On a tilting table for milling machines, the tilt motor sits in a case that is open above. This hood covers it and continues the line of the neighbouring housing's hood.

Heights are from the tilt axis, lengths from the housing's end face.
- Neighbouring hood: 168.5 mm outside radius about the tilt axis. A gasket, 0.8 mm when squeezed, lies between.
- Outer end: a flat plate at 192 mm, which carries the hood.
- Motor case: its walls step inward 11.7 mm below the axis at the rear and 13.3 mm above it at the front. From there lips stand 162.3 mm to each side, up to 27.3 mm above the axis.
- Foam strips, 5 mm high, sit on the lips 18.8 mm above the axis.
- Two pillars inside reach 166.1 mm from the axis.
- Flood coolant and chips strike it; it carries nothing.
- It lifts straight up for service.
- Make 50 a year.

Only splash loads this cover, so 1.52 mm sheet is enough; 304 stands the coolant without paint. It is cut flat by laser, about 525 × 191 mm, and rolled to 167 mm inside. That clears the pillars by 0.9 mm and brings the outside flush with the next hood.

The two sides end differently because the case does. At the rear the sheet runs straight down for 11.7 mm below the axis to the step. At the front the arc stops after 175°, 0.2 mm above its step. Nothing curls in under the axis, so the hood lifts straight off.

It laps the lips by 39 mm at the rear and 14 mm at the front, which keeps running coolant outside. At the foam's height the gap is 3.6 mm, so the 5 mm strips are squeezed by 1.4.

The hood has no holes that could leak: it is welded to the end plate, which takes the screws. Its edges are broken by 0.3 mm for the hand, and face and edges are brushed.

CAD program (FreeCAD, mm):

```python
"""Motor hood, drawn in its place on the machine.

The tilt axis lies along x at y = 0, z = 393.7; the housing's end face is at x = 668, and +y is the rear.
"""

import FreeCAD as App
import Part
from FreeCAD import Vector
from math import asin, cos, degrees, radians, sin

AXIS_Z = 393.7
HALF_W = 167  # the hood's inside radius, and the radius of the housing's top
SHEET, SHEET_BREAK = 1.52, 0.3  # the stainless covers; their cut edges are brushed off
GASKET = 0.8
BASE_X = 668
BOX_Z = (165, 407)
HOOD_SWEEP = 180 - degrees(asin((BOX_Z[1] + 0.2 - AXIS_Z) / HALF_W))  # from the rear over the top, down to 0.2 above the case's front step
CASE_X = 860
CASE_TOP = 382
CASE_FROM = BASE_X + GASKET


def polar(r, angle):
    """A point of the hood's section, around the axis."""
    return Vector(CASE_FROM, r * cos(radians(angle)), AXIS_Z + r * sin(radians(angle)))


def break_edges(cover, size=SHEET_BREAK):
    """Both edges of a sheet's cut outline."""
    cuts = [f for f in cover.Faces if f.Area < SHEET * f.OuterWire.Length / 2]
    edges = [e for f in cuts for e in f.Edges if abs(e.Length - SHEET) > 0.001]
    return cover.makeChamfer(size, edges)


def motor_hood_section():
    inner, outer = HALF_W, HALF_W + SHEET
    inner_foot = Vector(CASE_FROM, inner, CASE_TOP)
    outer_foot = Vector(CASE_FROM, outer, CASE_TOP)
    outline = [
        Part.LineSegment(outer_foot, polar(outer, 0)),
        Part.Arc(polar(outer, 0), polar(outer, HOOD_SWEEP / 2), polar(outer, HOOD_SWEEP)),
        Part.LineSegment(polar(outer, HOOD_SWEEP), polar(inner, HOOD_SWEEP)),
        Part.Arc(polar(inner, HOOD_SWEEP), polar(inner, HOOD_SWEEP / 2), polar(inner, 0)),
        Part.LineSegment(polar(inner, 0), inner_foot),
        Part.LineSegment(inner_foot, outer_foot),
    ]
    return Part.Face(Part.Wire([c.toShape() for c in outline]))


hood = motor_hood_section().extrude(Vector(CASE_X - CASE_FROM, 0, 0))
hood = break_edges(hood)

result = hood
Part.show(result)
```
